A folding tricopter holds its three booms between two plates. This is the upper one. Datum: aircraft centre, seen from above with the nose toward you: x right, y rearward, mm.

- Boom hinges at (±62.35,-36): 7 mm spigots, 1.8 long with 0.3 chamfers. Each pushes sideways with 1.4 kN at touchdown.
- Tail boom clamps: M3 at (±14.5,-68) and (±14.5,92); 3 mm pins at (0,-68) and (0,92).
- M3 spacers at (±76.6,-60.7), (±60,-80), (±30,37). The first pair also stop the booms.
- M3 deck posts at (±43.5,-80), (±43.5,20).
- M3 for the battery socket at (49.5,35), (49.5,43); for the canopy at (±65.6,3.6).
- An 80 mm wide battery tray lies on top, y -87.5 to 119. Its 20 mm strap passes down both sides at y=75.
- A 1 mm lanyard ties on at (-43,98).
- The canopy leaves 165.7 mm of width.
- Outdoors; low mass matters.
- 150 a year.

The hinges set the material. Each spigot bears on 7 × 1.5 mm, so 1.4 kN gives about 130 MPa. 2 mm of 7075-T6 carries that with room to spare.

Everything is flat, so the plate is laser-cut, and 150 a year needs no tool. The two hinge holes are reamed to 7 mm afterwards, because their fit sets the booms' position. Pins and stop spacers get 3.2 mm holes and the other M3 screws 3.4 mm, which takes up position errors between many neighbours.

The front is 164.6 mm wide, to reach the stop spacers inside the canopy. Behind the canopy the plate narrows to 92 mm, enough for the tray and a 3 × 21 mm strap slot on each side. Three 52 × 36 mm windows under the tray take out about 31 g. Black anodising protects it outdoors.

The part in CadQuery (millimetres):

```python
"""Upper plate."""

import math
import cadquery as cq

SWEEP = 30
PLATE = 2
M2_HOLE = 2.2
M3_HOLE = 3.4
M3_CLOSE = 3.2
TUBE = 20
GAP = TUBE + 2 * PLATE
ROOF = GAP / 2 + PLATE
HINGE_R, FOLD = 72, 120
HINGE_SPIGOT = (7, PLATE - 0.2)
STOP_SLACK = 0.25
WALL = 1.5
DRAFT = 3  # degrees that the canopy's sides lean in; BODY_HALF holds at LAMP_Z above the booms' centre plane
BODY_HALF = 85
WAIST_Y = -60
REAR_Y = 55
REAR_HALF = 64
BLOCK_REACH = 5.5
BLOCK_ALONG = 66
LAMP_Z = 2
SPACER_D = 8
FRONT_SPACER = (60, -80)
REAR_SPACER = (30, 37)
UPPER_HALF = BODY_HALF - WALL - 1.2
CLAMP_BOLT_X = 14.5
CLAMP_YS = (-68, 92)
POST_X = 43.5
POST_YS = (-80, 20)
TRAY_W = 80
TRAY_YS = (-87.5, 119)
TRAY_WINDOWS = [(0, -34), (0, 12), (0, 58)]
TRAY_WINDOW = (52, 36, 8)
UPPER_EDGE = [(66, TRAY_YS[0], 6), (UPPER_HALF, -76, 6), (UPPER_HALF, -49, 10), (REAR_HALF, REAR_Y, 4), (TRAY_W / 2 + 6, REAR_Y + 4, 4),
              (TRAY_W / 2 + 6, 112, 6)]
STRAP_Y = 75
STRAP_W = 20
LANYARD_AT = (-43, 98)
SOCKET_AT = (49.5, 39)
HOLDER_SCREW_YS = (-4, 4)


def turned(point, degrees):
    x, y = point
    c, s = math.cos(math.radians(degrees)), math.sin(math.radians(degrees))
    return cq.Vector(x * c - y * s, x * s + y * c)


def both_sides(spots):
    return [(side * x, y) for x, y in spots for side in (1, -1)]


def block_spot(on_skin, turn, z):
    """The screw of a fixing block that is glued inside the canopy's skirt."""
    inset = (z - LAMP_Z) * math.tan(math.radians(DRAFT)) + WALL / math.cos(math.radians(DRAFT)) + BLOCK_REACH
    return (on_skin - turned((inset, 0), turn)).toTuple()[:2]


HINGE = turned((HINGE_R, 0), -SWEEP)
STOP_OFFSET = (TUBE + SPACER_D) / 2 + STOP_SLACK
STOP_POST = HINGE + cq.Vector(STOP_OFFSET, -STOP_OFFSET * math.tan(math.radians(FOLD / 2)))  # meets the open boom, and the folded boom's short end past the hinge
CLAMP_BOLTS = both_sides([(CLAMP_BOLT_X, y) for y in CLAMP_YS])
POST_SPOTS = both_sides([(POST_X, y) for y in POST_YS])
STOP_SPOTS = both_sides([(STOP_POST.x, STOP_POST.y)])
FRONT_SPACERS, REAR_SPACERS, CLAMP_SPOTS = both_sides([FRONT_SPACER]), both_sides([REAR_SPACER]), [(0, y) for y in CLAMP_YS]
HINGE_SPOTS = both_sides([(HINGE.x, HINGE.y)])
WAIST_ANGLE = math.degrees(math.atan2(BODY_HALF - REAR_HALF, REAR_Y - WAIST_Y))
REAR_BLOCKS = [block_spot(cq.Vector(BODY_HALF, WAIST_Y) + turned((0, BLOCK_ALONG), WAIST_ANGLE), WAIST_ANGLE, ROOF)]
HOLDER_SCREWS = [(SOCKET_AT[0], SOCKET_AT[1] + y) for y in HOLDER_SCREW_YS]


def outline(corners):
    """A plate through corners (x, y, radius), given anticlockwise."""
    plate = cq.Workplane("XY").polyline([corner[:2] for corner in corners]).close().extrude(PLATE)
    for x, y, radius in corners:
        if radius:
            plate = plate.edges(cq.selectors.NearestToPointSelector((x, y, PLATE / 2))).fillet(radius)
    return plate


def symmetric(half):
    return outline([*half, *[(-x, y, radius) for x, y, radius in reversed(half)]])


def rounded_windows(spots, width, height, radius):
    sketch = cq.Sketch().push(spots).rect(width, height).reset().vertices().fillet(radius)
    return cq.Workplane("XY").placeSketch(sketch).extrude(PLATE)


def make_upper_plate():
    plate = (
        symmetric(UPPER_EDGE)
        .cut(rounded_windows(both_sides([(TRAY_W / 2 + 1, STRAP_Y)]), 3, STRAP_W + 1, 1))
        .cut(rounded_windows(TRAY_WINDOWS, *TRAY_WINDOW))
    )
    m3_spots = [*CLAMP_BOLTS, *POST_SPOTS, *FRONT_SPACERS, *REAR_SPACERS, *HOLDER_SCREWS, *both_sides(REAR_BLOCKS)]
    return (
        plate.faces(">Z").workplane(origin=(0, 0, 0))
        .pushPoints(m3_spots).hole(M3_HOLE)
        .pushPoints(HINGE_SPOTS).hole(HINGE_SPIGOT[0])
        .pushPoints(STOP_SPOTS + CLAMP_SPOTS).hole(M3_CLOSE)
        .pushPoints([LANYARD_AT]).hole(M2_HOLE)
    )


result = make_upper_plate()
```
